- Right-hand end of a long shaft that shares a tilt drive's torque between two sides of a machine. 40 a year.
- Distances run from the machine's middle, outward.
- At 310: joins the rest of the shaft, 60 mm across, whose end has a socket 36 mm wide and 42 deep.
- 356 to 406: driven gear, bore 55. A sleeve of bore 55 follows it up to the bearing.
- 562 to 582: ball bearing 6210, bore 50. A spacer of bore 50 follows to 608.
- 608 to 662: pinion, module 5 with 19 teeth, bore 40, held by a washer and one M12 bolt.
- Peak torque: 1,000 N m enters at the gear. Half leaves by the pinion, half by the joint. Bending between the bearings reaches 1 kN m.
- The lathe takes 1,000 mm.

Gear, sleeve, bearing and pinion all slide on from the outer end, so the diameters fall outward: 60, 55, 50 and 40 mm. The piece is turned from S355, which welds well, and is 391 mm long with its spigot.

The 40 mm spigot centres the joint in the socket. A 4 mm bevel makes room for the weld. Taken alone, that weld ring sees 27 MPa in torsion from 500 N m, and about 108 MPa from 1 kN m of bending. The shaft is straightened on its seats after welding.

The gear takes the full torque, so it has two keyways, for keys 40 long. The pinion takes half and has one, for a key of 50. At the peak the 40 mm end sees 16 × 501,000 / (π × 40³) = 40 MPa in torsion. The pinion overhangs the bearing: its tooth load of 11.2 kN acts 29 mm beyond the step to 50 mm, and adds 32 × 325,000 / (π × 40³) = 52 MPa of bending there. Together they make 86 MPa, about a quarter of the steel's yield point, keyway and step not counted. The end stops 1 mm short of the pinion's face, so that the washer clamps. The bearing seat is ground 0.02 mm over size.

The part in CadQuery (millimetres):

```python
"""Cross shaft end. z = 0 is the spigot's end, 270 from the machine's middle; z runs outward."""

import cadquery as cq

SIDES = (1, -1)  # right, left
PITCH = {4: 0.7, 5: 0.8, 6: 1, 8: 1.25, 10: 1.5, 12: 1.75, 14: 2, 16: 2}  # ISO metric coarse
CORE = {4: 3.3, 5: 4.2, 6: 5, 8: 6.8, 10: 8.5, 12: 10.2, 14: 12, 16: 14}  # tap drills
KEY = {40: (12, 8, 5, 3.3), 50: (14, 9, 5.5, 3.8), 55: (16, 10, 6, 4.3), 60: (18, 11, 7, 4.4)}  # DIN 6885 by shaft: width, height, depth in shaft, in hub
SLIP = 0.02
TIGHT = 0.02
BREAK = 1
WELD_BEVEL = 4
GEAR_IN, GEAR_W, PINION_W, INBOARD_IN = 610, 50, 54, 356
PINION_IN = GEAR_IN - (PINION_W - GEAR_W) / 2
GEAR_BORE = 55
PINION_BORE = 40
END_GAP = 1
END_TAP = 25
GEAR_KEY = 40
PINION_KEY = 50
BOSS_OUT = 587
LID_SPIGOT = 3
CROSS_D = 60
CROSS_SEAM = 310
CROSS_SPIGOT_D = 36
CROSS_SPIGOT_L = 40
BALL_BORE = 50
BALL_W = 20
BALL_FLOAT = 2  # each way; two rings take it up on the right, and the left bearing floats
BALL_IN = BOSS_OUT - LID_SPIGOT - BALL_FLOAT - BALL_W
CROSS_END = PINION_IN + PINION_W - END_GAP


def stepped(steps, seam=None):
    """Radius and height along a turned outline of (diameter, length) steps, with a chamfer on each edge that stands out, and a bevel at a seam."""
    points, z = [], 0
    for k, (d, length) in enumerate(steps):
        drops = [(d - steps[n][0]) / 2 if 0 <= n < len(steps) else d for n in (k - 1, k + 1)]
        low, high = (0 if drop <= 0 else WELD_BEVEL if edge == seam else min(BREAK, drop / 4, length / 5) for drop, edge in zip(drops, (z, z + length)))
        points += [(d / 2 - low, z), (d / 2, z + low)] if low else [(d / 2, z)]
        z += length
        points += [(d / 2, z - high), (d / 2 - high, z)] if high else [(d / 2, z)]
    return points


def length_of(steps):
    return sum(length for _, length in steps)


def turned(points):
    return cq.Workplane("XZ").polyline(points).close().revolve(360, (0, 0), (0, 1))


def tapped(size, depth):
    """A blind tapped hole that goes down from z = 0; the drill runs three pitches deeper."""
    r, deep = CORE[size] / 2, depth + 3 * PITCH[size]
    return turned([(0, 0), (0, -deep - 0.6 * r), (r, -deep), (r, -depth), (size / 2, -depth), (size / 2, 0)])


def keyway(shaft, middle, length, way):
    """The cutter's round ends lie beyond the square ends of the key."""
    width, height, depth, _ = KEY[shaft]
    # The keyway's floor: x runs along the shaft, z out of it.
    floor = cq.Plane(origin=(way * (shaft / 2 - depth), 0, middle), xDir=(0, 0, 1), normal=(way, 0, 0))
    return cq.Workplane(floor).slot2D(length + width, width).extrude(2 * height)


SEAT_OUT = PINION_IN - 2
STUB_IN = CROSS_SEAM - CROSS_SPIGOT_L
CROSS_STUB = [(CROSS_SPIGOT_D + TIGHT, CROSS_SPIGOT_L), (CROSS_D, INBOARD_IN - CROSS_SEAM), (GEAR_BORE - SLIP, BALL_IN - END_GAP - INBOARD_IN),
              (BALL_BORE + TIGHT, SEAT_OUT - BALL_IN + END_GAP), (PINION_BORE - SLIP, CROSS_END - SEAT_OUT)]
CROSS_STUB_KEYS = [(GEAR_BORE, INBOARD_IN + GEAR_W - GEAR_KEY / 2 - STUB_IN, GEAR_KEY, SIDES), (PINION_BORE, CROSS_END - PINION_KEY / 2 - STUB_IN, PINION_KEY, (1,))]

shaft = turned(stepped(CROSS_STUB, seam=CROSS_SPIGOT_L) + [(0, length_of(CROSS_STUB)), (0, 0)])
for bore, middle, length, ways in CROSS_STUB_KEYS:
    for way in ways:
        shaft = shaft.cut(keyway(bore, middle, length, way))
shaft = shaft.cut(tapped(12, END_TAP).translate((0, 0, length_of(CROSS_STUB))))

result = shaft
```
